Mains current reaches a hair straightener through a turning cord with two slip rings. One of these parts presses on each ring, so 400,000 are needed a year.
- Rings: Ø8 and Ø6, 3.5 mm long, on one axis. They are lowered into place from above, after this part is fitted.
- The part stands in a plastic pocket, 3.1 mm along the axis, 2.9 mm across and 4.5 mm deep. The pocket's floor is 16.5 mm below the axis. Its centre is 3.78 mm to one side of the axis for the large ring and 2.77 mm for the small one.
- Force on the ring: roughly 0.5 to 1 N, through endless turns.
- A lead of Ø1.1 mm is soldered to it.
- Current: below 1 A.
- The same part should serve both rings.

Both pockets are set so that the ring's surface lies about 0.2 mm outside the pocket's centre line, and one shape fits both. It is stamped and bent from 0.3 mm phosphor bronze, 3 mm wide, which springs and conducts well.

A U-shaped foot, 3 mm across, fills the pocket. Small teeth stand 0.3 mm out at each side of one leg and bite into the plastic. That leg rises to 9 mm as the solder tag, clear of the pocket, with a 1.5 mm hole for the lead.

The other leg becomes the blade. Above a knee at 5.5 mm it leans 5° toward the ring and touches it just above 16.5 mm. Held at the pocket's mouth, it has 110,000 × 3 × 0.3³ / (4 × 12³) = 1.3 N/mm, and less as the foot gives, so just under a millimetre of overbend supplies the force. The top turns outward by 30° to guide the descending ring.

The part in CadQuery (millimetres):

```python
"""Contact. A U-foot with a toothed solder tag, and a blade that rises on x = 0 and leans toward its ring.

It is drawn as it sits, with the blade just touching the ring. It is made with the blade bent 4.5 degrees further
toward the ring at the knee, 0.9 mm where it touches; without this overbend it would not press."""

from math import cos, radians, sin, tan
import cadquery as cq

CONTACT_T, CONTACT_W, CONTACT_R, CONTACT_U, CONTACT_TAG, CONTACT_KNEE, CONTACT_BLADE = 0.3, 3, 0.9, 3, 9, 5.5, 18
CONTACT_LEAN = 5
TOOTH, TOOTH_SPAN, TAG_HOLE = 0.3, (2, 3.5), 1.5
LEAD_IN = 2.5
LEAD_IN_ANGLE = 30
LEAN = radians(CONTACT_LEAN)

t, a, (low, high) = CONTACT_T / 2, radians(LEAD_IN_ANGLE), TOOTH_SPAN
back, lip = 3 * t - CONTACT_U, t - (CONTACT_BLADE - CONTACT_KNEE) * tan(LEAN)

# mitres of the strip's two sides at the knee and the lip
knee_dz = t * tan(LEAN / 2)
miter = t / cos((a + LEAN) / 2)
lip_dx, lip_dz = miter * cos((a - LEAN) / 2), -miter * sin((a - LEAN) / 2)
end_x, end_z = lip + LEAD_IN * sin(a), CONTACT_BLADE + LEAD_IN * cos(a)

inner = [
    (back + t, CONTACT_TAG),
    (back + t, CONTACT_T),
    (0, CONTACT_T),
    (0, CONTACT_KNEE - knee_dz),
    (lip - lip_dx, CONTACT_BLADE - lip_dz),
    (end_x - t * cos(a), end_z + t * sin(a)),
]
outer = [
    (back - t, CONTACT_TAG),
    (back - t, 0),
    (CONTACT_T, 0),
    (CONTACT_T, CONTACT_KNEE + knee_dz),
    (lip + lip_dx, CONTACT_BLADE + lip_dz),
    (end_x + t * cos(a), end_z - t * sin(a)),
]
contact = cq.Workplane("XZ").polyline(inner + outer[::-1]).close().extrude(CONTACT_W / 2, both=True)

# the lip bends the other way, so its tight side is the outer one
tight = inner[1:4] + [outer[4]]
wide = outer[1:4] + [inner[4]]
for radius, corners in ((CONTACT_R, tight), (CONTACT_R + CONTACT_T, wide)):
    contact = (
        contact.edges("|Y")
        .filter(lambda e: any((e.Center() - cq.Vector(x, 0, z)).Length < 1e-3 for x, z in corners))
        .fillet(radius)
    )

# teeth that bite into the pocket's ends
teeth = (
    cq.Workplane("YZ", origin=(back, 0, 0))
    .polyline([
        (-CONTACT_W / 2, low),
        (CONTACT_W / 2, low),
        (CONTACT_W / 2 + TOOTH, high),
        (-CONTACT_W / 2 - TOOTH, high),
    ])
    .close()
    .extrude(t, both=True)
)
tag_hole = (
    cq.Workplane("YZ", origin=(back, 0, CONTACT_TAG - CONTACT_W / 2))
    .circle(TAG_HOLE / 2)
    .extrude(CONTACT_T, both=True)
)

result = contact.union(teeth).cut(tag_hole)
```
